A motor control board rides on the arm of an outdoor robot and needs a watertight box. The cover and its 3 mm foam seal are separate parts.

Datum: middle of the box's base, x along the arm, z up; mm.
- It stands on a tube 25 wide that runs along x at y = 13, with M5 threads at x ±28.
- Board 90 x 56 x 1.6, M3 screws at x ±40, y -12 and 34, on spacers 10 high. Leave 40 above it for plugs and bends.
- Three round cables with M12 x 1.5 glands, threads 6 long: one arrives from -x, one leaves toward +x, one leaves downward beside the tube.
- The seal must be squeezed to 2 however hard the cover is screwed down.
- Free space 165 x 105 x 75.
- Rain, washing, knocks against door frames. 40 a year.

Three gland threads, a board and a seal all want solid metal, and 40 a year won't pay for a casting die. So I mill the box from one block of 6061-T6. There are no seams to leak, and walls and floor are 6 mm, which gives each M12 x 1.5 gland its full thread.

Outside it is 146 x 92 x 61 mm. With the board's top at 17.6 mm, 43 mm stays free above it. Each corner keeps a pillar for an M4 cover screw. A rebate 2 mm deep runs inside the screws; the cover lands on the metal rim, so the 3 mm foam always ends at 2 mm and no water path leads in through the screw holes.

The lower gland sits at y = -30, clear of the tube. The floor has two 5.5 mm holes for the tube's screws and four M3 threads for the board. Three more M4 holes in the walls are closed with screws. All nine holes open into the sealed room. Under bare heads the two of 5.5 mm would leak: water can creep between tube and floor and up past the screws. So I put a bonded sealing washer M5 under each head. It is 1 mm thick, and an M5 x 16 screw still reaches 9 mm into the tube's thread. The M3 and M4 screws go in with liquid thread lock, which fills their threads. Tumbling rounds the edges before painting.

CAD program (FreeCAD, mm):

```python
"""Junction box."""

import math
import FreeCAD as App
import Part
from FreeCAD import Vector

X = Vector(1, 0, 0)
Y = Vector(0, 1, 0)
Z = Vector(0, 0, 1)
SIDES = (-1, 1)  # the two signs, in x and in y
PITCH = {3: 0.5, 4: 0.7, 5: 0.8, 6: 1, 8: 1.25, 10: 1.5}
CLEAR = {3: 3.4, 4: 4.5, 5: 5.5, 6: 6.6, 8: 9, 10: 11}
FOAM_GAP = 2
BRIDGE_BOARD = (90, 56)
BOARD_EDGE = 5
JUNCTION_BOX = (146, 92)
BOX_H = 61
BOX_WALL = 6
BOX_CORNER = 6
BOX_PILLAR, BOX_REBATE = 12, 4
TRUSS_Y = 55
JUNCTION_AT, JUNCTION_SCREWS, JUNCTION_BOARD = (268, -68), (-28, 28), (0, 11)
JUNCTION_PLUGS = [((-40, -JUNCTION_BOX[1] / 2, 40), -Y)] + [((JUNCTION_BOX[0] / 2, y, 48), X) for y in (-18, 18)]
JUNCTION_GLANDS = {"junction in": ((-JUNCTION_BOX[0] / 2, -14, 40), -X), "elbow": ((JUNCTION_BOX[0] / 2, 8, 24), X), "junction out": ((12, -30, 0), -Z)}


def both(half):
    return -half, half


def drill(shape, d, mouths, direction, depth):
    """Plain holes."""
    for mouth in mouths:
        shape = shape.cut(Part.makeCylinder(d / 2, depth, Vector(*mouth), direction))
    return shape


def tap(shape, d, mouths, direction, depth):
    """Blind threads, with the core hole two pitches deeper."""
    core, deep = d - PITCH[d], depth + 2 * PITCH[d]
    shape = drill(shape, d, mouths, direction, depth)
    shape = drill(shape, core, mouths, direction, deep)
    for mouth in mouths:
        shape = shape.cut(Part.makeCone(core / 2, 0, 0.3 * core, Vector(*mouth) + direction * deep, direction))
    return shape


def oblong(us, vs):
    return [(us[0], vs[0]), (us[1], vs[0]), (us[1], vs[1]), (us[0], vs[1])]


def along_z(points, radius, zs):
    """Extrudes an outline in x, y, with its corners rounded."""
    wire = Part.makePolygon([Vector(u, v, zs[0]) for u, v in points + points[:1]])
    prism = Part.Face(wire).extrude(Z * (zs[1] - zs[0]))
    upright = [e for e in prism.Edges if abs(e.Vertexes[0].Z - e.Vertexes[-1].Z) > 0.001]
    return prism.makeFillet(radius, upright)


def corners(size, edge):
    return [(a * (size[0] / 2 - edge), b * (size[1] / 2 - edge)) for a in SIDES for b in SIDES]


def box_room(size, zs, grow=0):
    """The room inside a box, with a screw pillar in each corner; grow widens it all round."""
    a, b, pillar = size[0] / 2 - BOX_WALL + grow, size[1] / 2 - BOX_WALL + grow, BOX_PILLAR + grow * (2 - math.sqrt(2))
    half = [(a, b - pillar), (a - pillar, b), (pillar - a, b), (-a, b - pillar)]
    return along_z([(s * u, s * v) for s in SIDES for u, v in half], 10 + grow, zs)


def enclosure(size):
    """An open box; the lid lands on its rim, and the gasket lies in a rebate inside the screws."""
    box = along_z(oblong(both(size[0] / 2), both(size[1] / 2)), BOX_CORNER, (0, BOX_H))
    box = box.cut(box_room(size, (BOX_WALL, BOX_H)))
    box = box.cut(box_room(size, (BOX_H - FOAM_GAP, BOX_H), BOX_REBATE))
    return tap(box, 4, [(*p, BOX_H) for p in corners(size, BOX_CORNER)], -Z, 9)


box = enclosure(JUNCTION_BOX)
for mouth, out in JUNCTION_GLANDS.values():
    box = drill(box, 12, [mouth], -out, BOX_WALL)  # M12 x 1.5
for mouth, out in JUNCTION_PLUGS:
    box = drill(box, 4, [mouth], -out, BOX_WALL)
box = drill(box, CLEAR[5], [(a, -TRUSS_Y - JUNCTION_AT[1], 0) for a in JUNCTION_SCREWS], Z, BOX_WALL)  # sealed by a bonded washer under each head
box = drill(box, 3, [(JUNCTION_BOARD[0] + a, JUNCTION_BOARD[1] + b, 0) for a, b in corners(BRIDGE_BOARD, BOARD_EDGE)], Z, BOX_WALL)

result = box.removeSplitter()
Part.show(result)
```
